A pool robot's floor brush is split in two halves on one axis. Their inner ends need a common support in the middle, hung from the chassis above.

Requirements, measured from the brush axis at the robot's middle:
- shaft ends of 6 mm diameter come in from both sides, to 0.5 mm from the middle;
- they run at 110 rpm, in a turn in opposite directions;
- the brush halves' end flanges, 30 mm across, lie 6 mm to either side;
- the blades begin 9 mm to either side and sweep a radius of 40 mm;
- the chassis offers two boss ends 33 mm above the axis, 11 and 21 mm ahead of it, cored for 2.9 mm thread-forming screws;
- load on the support from the drag of both halves: 8 N, forward or back;
- water with sand, no lubrication.

20,000 a year.

The bosses lie inside the blades' sweep, so everything has to fit in the slot between the two halves. The bracket is 11 mm wide at its hub, 0.5 mm clear of each flange, and 9 mm at its foot.

Acetal serves as bearing and structure in one moulding. Both shaft ends share a bore of 6.22 mm, narrowest in the middle where two core pins meet. The hub round it is 12 mm across.

A web 4 mm thick and about 10 mm deep rises to a 3 mm foot, which runs forward under both bosses. The foot is the weak section, at the screw hole nearer the web: 8 N × 33 mm = 264 N mm on (9 − 3.3) × 3 mm gives about 31 MPa, half of what acetal yields at.

The mould opens along the bore and parts in the middle of the width, so hub, bore, web and foot taper both ways. The web's edges, 2 mm deep in each half of the mould, have 1° of draft; straight, they would miss the 0.5° that they need to come out. One slide forms the two 3.3 mm screw holes.

CAD program (CadQuery, mm):

```python
"""Centre bracket. Its bore lies along y; the foot's screws run along z.
The origin is on the brush axis at the robot's middle; x points ahead and z down, so the foot lies at negative z."""

import math
import cadquery as cq

DRAFT = 1.0
RIB_DRAFT = 0.6  # of ribs and core pins
CLEAR = {2.2: 2.5, 2.9: 3.3, 3.5: 3.9, 4.2: 4.6}
SIDES = (1, -1)
TIP_D = 6
BRACKET_W = 11
BRACKET_REACH = 33
BRACKET_SCREWS = (11, 21)


def tan(degrees):
    return math.tan(math.radians(degrees))


def waisted(d, half, draft):
    """A round body along y, d across at the middle, which narrows by the draft toward both ends."""
    r = d / 2 - half * tan(draft)
    profile = [(0, -half), (r, -half), (d / 2, 0), (r, half), (0, half)]
    return cq.Workplane("XY").polyline(profile).close().revolve(360, (0, 0), (0, 1))


foot, half = -BRACKET_REACH, BRACKET_W / 2
taper = 2 * tan(DRAFT)  # of the web's edges, from the parting line outward
web = [(7, 0), (7 - taper, 2), (taper - 3, 2), (-3, 0), (taper - 3, -2), (7 - taper, -2)]  # its section at the foot

bracket = waisted(TIP_D + 6, half, DRAFT)

x0, x1 = -3, BRACKET_SCREWS[1] + 3.6
k = 4.5 * tan(0.5)
for s in SIDES:
    pad = (
        cq.Workplane("XZ")
        .center((x0 + x1) / 2, foot + 1.5)
        .rect(x1 - x0, 3)
        .workplane(offset=s * 4.5)
        .rect(x1 - x0 - 2 * k, 3 - 2 * k)
        .loft(ruled=True)
    )
    bracket = bracket.union(pad)

section = cq.Wire.makePolygon([cq.Vector(x, y, foot + 1) for x, y in web], close=True)
leaning = cq.Solid.extrudeLinear(section, [], cq.Vector(-2, 0, -foot - 1))  # leans back to the hub
bracket = bracket.union(cq.Workplane(obj=leaning))

bracket = bracket.cut(waisted(TIP_D + 0.22, half, -RIB_DRAFT))
screws = (
    cq.Workplane("XY", origin=(0, 0, foot - 1))
    .pushPoints([(x, 0) for x in BRACKET_SCREWS])
    .circle(CLEAR[2.9] / 2)
    .extrude(5)
)
result = bracket.cut(screws)
```
